Welding current leaves a turning table through a spring-loaded brush. This part guides the brush and collects its current. Datum: the middle of its foot, on an insulating plate; "outward" is away from the table's axis.

- The table's underside turns 45 mm above the foot.
- The brush measures 25 mm in the outward direction, 40 mm across and 32 mm high, with 4 mm corner chamfers. A spring of 18 mm diameter lifts it from the plate; it wears by 14 mm.
- Four leads of 6 mm leave its outward side at 3.5 and 10.5 mm either way from the middle, 20 mm up when new, and rise with it.
- The leads end in two M6 cable lugs, one for each side. The welder's return cable has an M8 lug.
- Two M5 screws come up through the plate, 10 mm outward and 28 mm to each side.
- A fixed boss stands 29 mm inward.
- 200 A continuous, 300 A at 40% duty. 600 a year.

Guide and conductor can be one block, so I choose aluminium 6061-T6: it carries the current and mills easily. The block is 40 x 70 mm and 40 mm high, which leaves 5 mm under the turning table. A fully worn brush is still guided over 13 mm.

The through window is 25.4 x 40.4 mm, 0.2 mm clear on each flat side. Its corners have a 4 mm radius, which a long 8 mm cutter can leave. With a radius of 5.2 mm the brush's 4 mm chamfers would clear them by only 0.1 mm: when the table drags the brush sideways, the chamfers' edges would touch the corners before the flat side meets the wall. With 4 mm the chamfers' edges have the same 0.2 mm as the flat sides, so the flat side bears. A 29 mm wide slot in the outward wall starts 15 mm up and is open at the top, so the leads can rise by 14 mm.

The end walls are 14.8 mm thick to hold the threads: M6 in both, M8 in one, M5 from below. Current from the far lug crosses the inner wall, 7.3 x 40 = 292 mm², at about 1 A/mm² even if it took all 300 A.

The block is sawn from flat bar, milled from above and tumbled.

The model, in build123d:

```python
"""Brush holder."""

from build123d import *

PITCH = {3: 0.5, 4: 0.7, 5: 0.8, 6: 1, 8: 1.25, 10: 1.5, 12: 1.75}  # ISO 261 coarse
HEAD_TOP = 42
TABLE_Z = 109
TABLE_T = 14
BRUSH_W = 40
BRUSH_T = 25
BRUSH_L = 32
BRUSH_PLAY = 0.4
INSULATOR_T = 8
HOLDER_W = 40
HOLDER_L = 70
HOLDER_H = 40
WINDOW_R = 4  # no more than the brush's chamfers, so that its flat sides bear
HOLDER_TAP = 10
HOLDER_SCREWS = [(10, way * 28) for way in (-1, 1)]
BRUSH_Z = TABLE_Z - TABLE_T - BRUSH_L - HEAD_TOP - INSULATOR_T
LEAD_SLOT_W = 29
LEAD_SLOT_Z = BRUSH_Z + 2
LUG_AT = (-6, 11)
RETURN_AT = (-6, 30)
UP = (Align.CENTER, Align.CENTER, Align.MIN)
CUT = Mode.SUBTRACT


def rounds(d, z0, z1, at=((0, 0),), mode=Mode.ADD, on=Plane.XY):
    with Locations(*[on.location * Pos(x, y, min(z0, z1)) for x, y in at]):
        Cylinder(d / 2, abs(z1 - z0), align=UP, mode=mode)


def holes(d, z0, z1, at=((0, 0),), on=Plane.XY):
    rounds(d, z0, z1, at, CUT, on)


def block(xs, ys, zs, mode=Mode.ADD):
    with Locations((sum(xs) / 2, sum(ys) / 2, sum(zs) / 2)):
        Box(*(abs(b - a) for a, b in (xs, ys, zs)), mode=mode)


def about(width, middle=0):
    return middle - width / 2, middle + width / 2


def slab(length, width, radius, z0, z1, at=(0, 0), mode=Mode.ADD, on=Plane.XY):
    with BuildSketch(on.offset(z0)) as outline, Locations(at):
        RectangleRounded(length, width, radius)
    extrude(outline.sketch, z1 - z0, on.z_dir, mode=mode)


def drill_depth(d, thread):
    return thread + 2 * PITCH[d]


def tapped(d, face, depth, at=((0, 0),), on=Plane.XY):
    """Blind threads from a face; a negative depth goes down."""
    holes(d, face, face + depth, at, on)
    holes(round(d - PITCH[d] + 0.01, 1), face, face + drill_depth(d, abs(depth)) * (1 if depth > 0 else -1), at, on)


ON_XZ = Plane((0, 0, 0), (1, 0, 0), (0, -1, 0))  # places are (x, z), depths run along -y

with BuildPart() as holder:
    block(about(HOLDER_W), about(HOLDER_L), (0, HOLDER_H))
    slab(BRUSH_T + BRUSH_PLAY, BRUSH_W + BRUSH_PLAY, WINDOW_R, 0, HOLDER_H, mode=CUT)
    block((0, HOLDER_W / 2), about(LEAD_SLOT_W), (LEAD_SLOT_Z, HOLDER_H), CUT)
    tapped(5, 0, HOLDER_TAP, HOLDER_SCREWS)
    holes(6, *about(HOLDER_L), [LUG_AT], ON_XZ)
    holes(8, 0, -HOLDER_L / 2, [RETURN_AT], ON_XZ)  # the welder's return cable goes here

result = holder.part
```
